- Carries the right drive wheel's reducer at one end and a front caster at the other, and swings 2.5 degrees each way.
- Datum: wheel axle (90 above the floor) and the robot's middle plane.
- Reducer: 100 mm neck, flange seated at 339 from the middle, six M6 on a 116 circle.
- Pivot: 20 mm pin, 210 ahead and 21 below, in a fork 42 wide centred at 335. Two bushes, 23 outside, with 1.5 flanges.
- Caster: top plate 8 above the axle, 390 ahead, 272 from the middle; four M8 on a 52 square. Its wheel trails the swivel by 22.
- End stops: rubber pads 128 behind, 46 apart, facing 52 and 6 below the axle, round a 16 mm post 327 from the middle.
- Keep clear: a plate 40 below the axle, 227 to 235 ahead; a hood's edge 20 above, 254 ahead.
- Load: 7 kN at the pivot, 3.8 kN of it from the caster.
- 1,500 a year.

Wheel, pivot and caster lie in three different planes, and the caster sits 55 mm inboard of the arm. A weldment would need many pieces and a jig, so I cast it in ductile iron, with 1 to 2 degrees of draft on the arm and caster pad.

The arm is 20 mm thick and 43 mm high near the pivot, which fits between plate and hood. The caster's wheel swings round its swivel on a 22 mm trail. With the wheel ahead, the arm sees 3.8 kN × 179 mm beside the pivot boss, and 680,000/(20 × 43²/6) is about 110 MPa. With the wheel inboard, the load lies 77 mm from the arm's middle and adds about 68 MPa of twist. Even both at once, √(110² + 3 × 68²) or about 161 MPa, stay well under the 250 MPa at which a common grade of this iron yields. Further ahead it climbs over the caster's swivel.

The pivot boss is 38 mm wide, so with both bush flanges it fills 41 of the fork's 42 mm. The ring round the reducer is 24 mm thick. Both bores are machined in one holding, which keeps axle and pivot parallel.

The 16 mm tail leaves about 15 mm to each pad, and 338 mm × sin 2.5° = 14.7 mm. Its 22 mm hole lets it tilt round the post.

CAD program (FreeCAD, mm):

```python
"""Right rocker. The origin lies on the wheel axle, 327 out from the robot's middle plane; x points ahead, y up and z out of the robot."""

import math
import FreeCAD as App
import Part
from FreeCAD import Vector

DRAFT = 1
AXLE_Z = 90
CASTER_X, CASTER_Y, CASTER_HEIGHT, CASTER_PITCH = 390, 272, 98, 52
TOWER_WIDTH = 76
PIVOT_X = -210
PIVOT_Z = 69
ROCKER_Y, ROCKER_T, ROCKER_ARM, ROCKER_RING, ROCKER_EYE = 327, 24, 20, 67, 23
PIVOT_Y = 335
ROCKER_HUB = 38
NECK_D = 100
REDUCER_CIRCLE = 116
PAD_GRIP = 12
TAIL_X, TAIL_Z, TAIL_T, TAIL_HOLE = 128, 53, 16, 22
BUSH_D = 23
FAR = 700


def polar(radius, angle, centre=(0, 0)):
    return centre[0] + radius * math.cos(math.radians(angle)), centre[1] + radius * math.sin(math.radians(angle))


def circle_of(diameter, count, start=0, centre=(0, 0)):
    return [polar(diameter / 2, start + 360 * k / count, centre) for k in range(count)]


def corners_of(size, centre=(0, 0)):
    return [(centre[0] + a * size[0] / 2, centre[1] + b * size[1] / 2) for a in (-1, 1) for b in (-1, 1)]


def block(x0, x1, y0, y1, z0, z1):
    return Part.makeBox(x1 - x0, y1 - y0, z1 - z0, Vector(x0, y0, z0))


def turned(profile):
    """A profile of (radius, z) revolved about z."""
    points = [Vector(0, r, z) for r, z in profile]
    return Part.Face(Part.makePolygon(points + points[:1])).revolve(Vector(0, 0, 0), Vector(0, 0, 1), 360)


def solid_of(profile):
    return turned([(0, profile[0][1]), *profile, (0, profile[-1][1])])


def polygon(points):
    corners = [Vector(x, y, 0) for x, y in points]
    return Part.makePolygon(corners + corners[:1])


def rounded_rectangle(centre, width, height, radius):
    dx, dy = width / 2 - radius, height / 2 - radius
    middles = [(centre[0] + a * dx, centre[1] + b * dy) for a, b in ((1, 1), (-1, 1), (-1, -1), (1, -1))]
    edges = []
    for k, middle in enumerate(middles):
        edges.append(Part.makeCircle(radius, Vector(*middle, 0), Vector(0, 0, 1), 90 * k, 90 * k + 90))
        start = Vector(*polar(radius, 90 * k + 90, middle), 0)
        end = Vector(*polar(radius, 90 * k + 90, middles[(k + 1) % 4]), 0)
        edges.append(Part.LineSegment(start, end).toShape())
    return Part.Wire(edges)


def drafted(profile, height, draft):
    """A profile at z = 0 drawn out to the given height, narrowing by the draft."""
    end = profile.makeOffset2D(-abs(height) * math.tan(math.radians(draft)), 2)
    end.translate(Vector(0, 0, height))
    return Part.makeLoft([profile, end.Wires[0]], True, True)


def holes(points, diameter, z0=-FAR, z1=FAR):
    return [Part.makeCylinder(diameter / 2, z1 - z0, Vector(x, y, z0)) for x, y in points]


CLEARANCE = {3: 3.4, 4: 4.5, 5: 5.5, 6: 6.6, 8: 9, 10: 11}  # ISO 273


def cross_hole(start, way, diameter, depth):
    return Part.makeCylinder(diameter / 2, depth, Vector(*start), Vector(*way))


CASTER_HOLES = corners_of((CASTER_PITCH, CASTER_PITCH))
ROCKER_PIVOT = (PIVOT_X, PIVOT_Z - AXLE_Z)
ROCKER_BOSS = PIVOT_Y - ROCKER_Y
ROCKER_OUTLINE = [(0, 135), (-165, 101), (-262, 101), (-328, 134), (-415, 115), (-415, 96), (-344, 96), (-278, 58), (0, 58)]
FIXTURE_HOLES = [(x, z - AXLE_Z) for x, z in ((84, 68), (-95, 87), (-268, 82), (-325, 108))]  # hold the casting while it is machined
PAD_REACH = ROCKER_Y - CASTER_Y + TOWER_WIDTH / 2
PAD_STEP = PAD_REACH - TOWER_WIDTH - 1
PAD_HOLES = [(x - CASTER_X, y + CASTER_Y - ROCKER_Y) for x, y in CASTER_HOLES]


def drafted_boss(at, radius, thickness, draft):
    """A round boss with draft both ways from the parting at z = 0."""
    small = radius - thickness / 2 * math.tan(math.radians(draft))
    return solid_of([(small, -thickness / 2), (radius, 0), (small, thickness / 2)]).translated(Vector(*at, 0))


def blend_bosses(part, half, centres):
    """Rounds the corners where the bosses rise from the arms' faces, half from the parting."""
    arcs = [e for e in part.Edges if isinstance(e.Curve, Part.Circle) and e.Length > 5 and abs(abs(e.Curve.Center.z) - half) < 0.01]
    return part.makeFillet(2, [e for e in arcs if any(math.hypot(e.Curve.Center.x - x, e.Curve.Center.y - y) < 0.01 for x, y in centres)])


def rocker_casting(stock):
    """The left one, about the axle; its z points out of the robot."""
    arm = polygon([(x, z - AXLE_Z) for x, z in ROCKER_OUTLINE])
    tail_arm = polygon([(0, TAIL_Z + 1 - AXLE_Z), (TAIL_X - 22, TAIL_Z + 1 - AXLE_Z), (TAIL_X - 22, TAIL_Z + TAIL_T - 1 - AXLE_Z), (0, 30)])
    tail = rounded_rectangle((TAIL_X - 6, TAIL_Z + TAIL_T / 2 - AXLE_Z), 48, TAIL_T, 3)
    pad = rounded_rectangle((-CASTER_X, CASTER_HEIGHT + 7 - AXLE_Z), TOWER_WIDTH, 22, 3)
    pieces = []
    for profile, half in ((arm, ROCKER_ARM / 2), (tail_arm, ROCKER_ARM / 2), (tail, 19)):
        pieces += [drafted(profile, half, 2), drafted(profile, -half, 2)]
    pieces += [drafted(pad, ROCKER_ARM / 2 + 2, DRAFT), drafted(pad, -PAD_REACH, DRAFT)]
    part = drafted_boss((0, 0), ROCKER_RING, ROCKER_T + 2 * stock, 2).multiFuse(pieces).removeSplitter()
    part = blend_bosses(part, ROCKER_ARM / 2, [(0, 0)])
    eye = solid_of([(ROCKER_EYE - 0.5, ROCKER_BOSS - ROCKER_HUB / 2 - stock), (ROCKER_EYE, 0), (ROCKER_EYE - 3, ROCKER_BOSS + ROCKER_HUB / 2 + stock)])
    return part.fuse(eye.translated(Vector(*ROCKER_PIVOT, 0))).removeSplitter()


def make_left_rocker():
    part = rocker_casting(0)
    part = part.cut(block(-FAR, FAR, ROCKER_RING - 2, FAR, -FAR, FAR))  # flat where the gate was
    part = part.cut(block(-FAR, TOWER_WIDTH / 2 + 1 - CASTER_X, -FAR, CASTER_HEIGHT - AXLE_Z, -FAR, -PAD_STEP))
    part = part.cut(holes([(0, 0)], NECK_D))
    part = part.cut(holes([ROCKER_PIVOT], BUSH_D))
    part = part.cut(holes(circle_of(REDUCER_CIRCLE, 6) + FIXTURE_HOLES, CLEARANCE[6]))
    part = part.cut(cross_hole((TAIL_X, 0, 0), (0, -1, 0), TAIL_HOLE, FAR))
    for x, z in PAD_HOLES:
        part = part.cut(cross_hole((x, 0, z), (0, 1, 0), CLEARANCE[8], FAR))
        part = part.cut(cross_hole((x, CASTER_HEIGHT + PAD_GRIP - AXLE_Z, z), (0, 1, 0), 15, FAR))
    return part


result = make_left_rocker().mirror(Vector(0, 0, 0), Vector(1, 0, 0))
Part.show(result)
```
